In a two-stage latch on a sealed case, this piece hangs from the lid and carries the hand lever that hooks onto the base. Take the lid's 3 mm pin as datum: it sits between two fins about 30.8 mm apart. The lever's 3 mm pin is 6.5 mm outward and 31.5 mm below; its ears leave 18 mm between them, and its tail hangs 6.5 mm outward of that pin. Between the pins the link must clear the lid's rim, which starts 5.5 mm below the datum and reaches 6 mm outward, and lie against the tip of the base's catch, which starts 18.5 mm below the datum and reaches 12.5 mm outward. It pulls 65 N, and must stay swung out at 33° by itself, using half-round beads on the fins, 13.6 mm outward, whose crests stand 27.2 mm apart. A lever that missed its catch must not be able to fold on until it reaches its lock on the base. The latch works wet, from -40 to 80 °C; 40,000 a year.

A stiff hook with small springs in it suits injection-moulded PP-GF30. The mould parts across the width, a slide forms the room between the fingers, and both pin holes are drilled so that they are parallel.

The link is a C, 26 mm wide, that reaches round the rim. Its upper arm is 4.2 mm thick. At 65 N and 12.5 mm from the pin, 812 N·mm on a section modulus of 76 mm³ gives about 11 MPa, before the web inside the corner helps. Bosses widen it to 30.2 mm and centre it between the fins.

Two fingers, 1.5 mm thick, snap 0.7 mm past the beads and hold the link out. Their strain is about 1.1% (3 x 1.5 x 0.7 / (2 x 11.9²)), so the snap needs a life test.

A spur reaches 20 mm below the lever's pin and lies 0.6 mm behind the lever's tail. It stops an unhooked lever about 2° past shut. A cored haunch stiffens the spur against a hard push.

The model, in CadQuery:

```python
"""Latch link. A C that reaches from the lid's pin over both flanges; its tongue carries the lever, and a haunched spur stops the lever's tail.

The link is drawn from the lid's pin, with Y outward and Z up. The places among the constants are the case's, where that pin is at LINK_AT.
"""

import math

import cadquery as cq

RIB_DRAFT = 0.5
PIN_D = 3
PIN_HOLE = 3.2
LINK_AT, LATCH_W, BOSS_W, BOSS_R, EYE_R = (98.5, 18.5), 26, 30.2, 2.6, 3.3
LINK_T, ARM_T, LINK_TIP, LINK_TOP, LINK_END, SPINE_W, SPINE_H = 5, 4.2, 97, 116, -6.5, 6.5, 0.7
WEB_AT, WEB_T = (105.5, 2.5), 3  # the inner corner of the link's web
LEVER_AT = (105, -13)
EAR_T = 4
EAR_GAP = 0.3
SPUR_L, SPUR_T, SPUR_GAP = 20, 3.5, 0.6  # the tail of an unhooked lever lands on this spur 2 degrees past shut, and can't click
HAUNCH_H, HAUNCH_L, CORE_AT, CORE_SIZE, CORE_SLANT = 1, 11, (111.3, -14.5), (9, 2.6), 65
FINGER_Y, FINGER_T, FINGER_END, CLICK_R, CLICK_H = (105.3, 109), 1.5, 1.5, 1.7, 1.3
PLAY = (PIN_HOLE - PIN_D) / 2  # each of the link's holes is moved toward the other by this, so that it pulls without slack
LINK_HOLES = [(0, -PLAY), (LEVER_AT[0] - LINK_AT[0], LEVER_AT[1] - LINK_AT[1] + PLAY)]
SHOULDER = LINK_END - LEVER_AT[1]  # the lever's ears stop on the link with it


def profile(*corners):
    """A sketch through corners (u, v), or (u, v, radius) where one is rounded, counter-clockwise."""
    sketch = cq.Sketch().face(cq.Wire.makePolygon([cq.Vector(*c[:2]) for c in corners], close=True))
    for u, v, *radius in corners:
        if radius:
            corner = cq.selectors.NearestToPointSelector((u, v, 0))
            sketch = sketch.reset().vertices(corner).fillet(radius[0])
    return sketch.reset()


def inset(corners, d):
    """The corners of a profile with every side moved inward by d."""
    moved = []
    for i, (u, v, *radius) in enumerate(corners):
        here = cq.Vector(u, v)
        before = (here - cq.Vector(*corners[i - 1][:2])).normalized()
        after = (cq.Vector(*corners[(i + 1) % len(corners)][:2]) - here).normalized()
        turn = before.cross(after).z
        at = here + (after - before) * (d / turn)
        moved.append((at.x, at.y, *(r - math.copysign(d, turn) for r in radius)))
    return moved


def both_ways(sketch, reach, draft):
    """A sketch drawn out to both sides of the YZ plane, with draft from there."""
    half = cq.Workplane("YZ").placeSketch(sketch).extrude(reach, taper=draft)
    return half.union(half.mirror("YZ"))


def lofted_both_ways(corners, reach, draft):
    """A profile lofted to both sides of the YZ plane, with draft from there."""
    outer = profile(*inset(corners, reach * math.tan(math.radians(draft))))
    half = (
        cq.Workplane("YZ")
        .placeSketch(profile(*corners), outer.moved(cq.Location(cq.Vector(0, 0, reach))))
        .loft(ruled=True)
    )
    return half.union(half.mirror("YZ"))


def link_hollow():
    """The room between the link's fingers, below its eye."""
    x, low = LATCH_W / 2 - FINGER_T + 0.15, LINK_AT[1]
    plane = cq.Plane(origin=(0, FINGER_Y[1] - LINK_AT[0] - 19, 0), xDir=(1, 0, 0), normal=(0, 1, 0))
    return (
        cq.Workplane(plane)
        .placeSketch(profile((x, EYE_R, 1), (x, low), (-x, low), (-x, EYE_R, 1)))
        .extrude(20, taper=RIB_DRAFT)
    )


eye_y, eye_z = LEVER_AT[0] - LINK_AT[0], LEVER_AT[1] - LINK_AT[1]
tip, top, end, half = LINK_TIP - LINK_AT[0], LINK_TOP - LINK_AT[0], LINK_END - LINK_AT[1], LINK_T / 2
spur = eye_y + SHOULDER - SPUR_GAP
side = (
    profile((0.2 - EYE_R, 1), (0, EYE_R - ARM_T),
            (top - LINK_T, EYE_R - ARM_T, 1.5), (top - LINK_T, eye_z + half, 4.5), (eye_y, eye_z + half),
            (eye_y - 2, eye_z - half), (spur - 4.5, eye_z - 5, 5),
            (spur - SPUR_T, eye_z - SPUR_L, 1), (spur, eye_z - SPUR_L, 1), (spur, eye_z - HAUNCH_L, 10),
            (top + HAUNCH_H, eye_z + 2, 12), (top, -8, 20), (top - 1, EYE_R, 5), (tip, EYE_R))
    .push([(0, 0), (eye_y, eye_z)])
    .circle(EYE_R)
    .reset()
    .clean()
)
link = both_ways(side, LATCH_W / 2, RIB_DRAFT)
ears = (
    cq.Workplane("XY", origin=(0, 0, end))
    .pushPoints([(way * (LATCH_W / 2 - EAR_GAP), 0) for way in (-1, 1)])
    .rect(2 * EAR_T, 50)
    .extrude(-30)
)
link = link.cut(ears)

# Pockets in both sides of the haunch
core = (
    cq.Workplane("YZ", origin=(WEB_T / 2, CORE_AT[0] - LINK_AT[0], CORE_AT[1] - LINK_AT[1]))
    .slot2D(*CORE_SIZE, CORE_SLANT)
    .extrude(LATCH_W / 2, taper=-1)
)
link = link.cut(core).cut(core.mirror("YZ"))

# Fingers that hang from a cross rib, each with a click on its tip
(y0, y1), z = (y - LINK_AT[0] for y in FINGER_Y), FINGER_END - LINK_AT[1]
fingers = profile((y0, 0), (y0, z, 1.5), (y1, z, 1.5), (y1, 0))
link = link.union(both_ways(fingers, LATCH_W / 2, RIB_DRAFT)).cut(link_hollow())
click = cq.Workplane(obj=cq.Solid.makeCone(
    CLICK_R, 0.5, CLICK_H,
    pnt=cq.Vector(LATCH_W / 2, (y0 + y1) / 2, z + (y1 - y0) / 2), dir=cq.Vector(1, 0, 0),
))
link = link.union(click).union(click.mirror("YZ"))

# Raised spine over the shoulder, stiffening web inside it, spacer bosses and pin holes
spine = [(top - 2, 1), (top - 2, end), (top + SPINE_H, end + 5), (top + SPINE_H, -8, 20),
         (top - 1 + SPINE_H, EYE_R + SPINE_H, 5), (top - 8, EYE_R - 0.2)]
y, z = WEB_AT[0] - LINK_AT[0], WEB_AT[1] - LINK_AT[1]
web = [(0, 0), (0, 0.4 - EYE_R), (y, 0.4 - EYE_R, 3), (y, z, 3), (top - half, z), (top - half, 0)]
link = link.union(lofted_both_ways(spine, SPINE_W / 2, 1)).union(lofted_both_ways(web, WEB_T / 2, 1))
link = link.union(both_ways(cq.Sketch().circle(BOSS_R), BOSS_W / 2, RIB_DRAFT))
pins = (
    cq.Workplane("YZ", origin=(-BOSS_W, 0, 0))
    .pushPoints(LINK_HOLES)
    .circle(PIN_HOLE / 2)
    .extrude(2 * BOSS_W)
)
link = link.cut(pins)

result = link
```
